Loose adaptors get lost. This part keeps a foot pump's three adaptors on the hose, next to the valve head.

- Fixed on the head's M12 hose thread, between a 14 mm collar and the 18 mm hose nut that is screwed up against it.
- Two plastic nozzles, 8.5 and 10 mm at their widest. Each has a 5 mm body with a neck of 4.6 mm, 1.5 mm long.
- One ball needle with a plain 5 mm body, 5 mm long.
- All three pull out and push back by hand, many times, and stay put in a car boot.
- The adaptors must hang clear of the hose nut, which is 22 mm long, and give way when the head is used in a tight spot.
- -10 to +50 °C.
- 50,000 a year.

Soft snaps and a strap that bends call for LDPE, and one moulding can do it all: ring, strap and three eyes.

The ring has a 12.3 mm hole for the M12 thread and is 2 mm thick. At 17.6 mm outside it stays within the nut, which clamps it against the collar.

From there a strap 1.6 mm wide and 2 mm thick curves away. The first eye is 46 mm from the thread's centre, well clear of the nut, and the strap gives way when something pushes the adaptors.

Each eye is a 5 mm bore, 5 mm long, that narrows to 4.6 mm over its last 1.5 mm. This lip drops into a nozzle's neck, and on the needle's plain body it simply squeezes. The wall round it is 1.3 mm, thin enough to stretch. The eyes are 10.5 mm apart and lean 20°, so the adaptors' axes are 9.9 mm apart. The two nozzles need 9.25 mm.

CAD program (OpenSCAD, mm):

```openscad
// Holder.

$fn = 96;

SPIGOT_THREAD = 12;
NUT_D = 18;
HOLDER_T = 2;
EYES = [for (x = [43, 53.5, 64]) [x, 15.5]];
EYE_LEAN = 20;
EYE_H = 5;
EYE_D = 5;
ARM_W = 1.6;
ARM_R = 14;

r = EYE_D / 2;
h = EYE_H / 2;
EYE_RING = [for (p = [[0, 2.5], [0.2, 1.5], [0.2, 0]]) [r - p.x, h - p.y]]; // snaps into a nozzle's groove, or grips the needle

// One side of an arm, at a distance w to the left of its points.
function arm_side(points, w) =
    let (
        last = len(points) - 1,
        top = max([for (p = points) p.y]),
        normals = [for (i = [1:last]) let (d = points[i] - points[i - 1]) [-d.y, d.x] / norm(d)]
    )
    [for (i = [0:last])
        let (
            m = normals[max(i - 1, 0)],
            n = normals[min(i, last - 1)],
            mitre = (m + n) / (1 + m * n),
            from = atan2(m.y, m.x),
            to = atan2(n.y, n.x),
            steps = 24
        )
        each points[i].y == top
            ? [for (k = [0:steps])
                let (a = from + (to - from) * k / steps)
                points[i] - ARM_R * mitre + (ARM_R + w) * [cos(a), sin(a)]]
            : [points[i] + w * mitre]
    ];

// A flat arm along points, with mitred corners and a rounded bend at the highest one.
module arm(points) {
    left = arm_side(points, ARM_W / 2);
    right = arm_side(points, -ARM_W / 2);
    polygon(concat(left, [for (i = [len(right) - 1:-1:0]) right[i]]));
}

// Lay a turned solid down, lean it and put it at an eye.
module at_eye(eye) {
    translate([eye.x, eye.y, 0])
        rotate([90, 0, EYE_LEAN])
            children();
}

module eye_body() {
    rotate_extrude()
        polygon(concat(EYE_RING, [
            [r, h],
            [r + 1.3, h - 0.4],
            [r + 1.3, 0.4 - h],
            [r, -h]
        ]));
}

// Clears the arm out of an eye, to within the eye's wall.
module eye_bore() {
    cylinder(r = r + 0.3, h = EYE_H, center = true);
}

module holder() {
    difference() {
        linear_extrude(HOLDER_T, center = true) {
            difference() {
                circle(NUT_D / 2 - 0.2);
                circle(SPIGOT_THREAD / 2 + 0.15);
            }
            arm([[5, 4], [20, 21], [36, 16], EYES[0], EYES[len(EYES) - 1]]);
        }
        for (eye = EYES)
            at_eye(eye) eye_bore();
    }
    for (eye = EYES)
        at_eye(eye) eye_body();
}

holder();
```
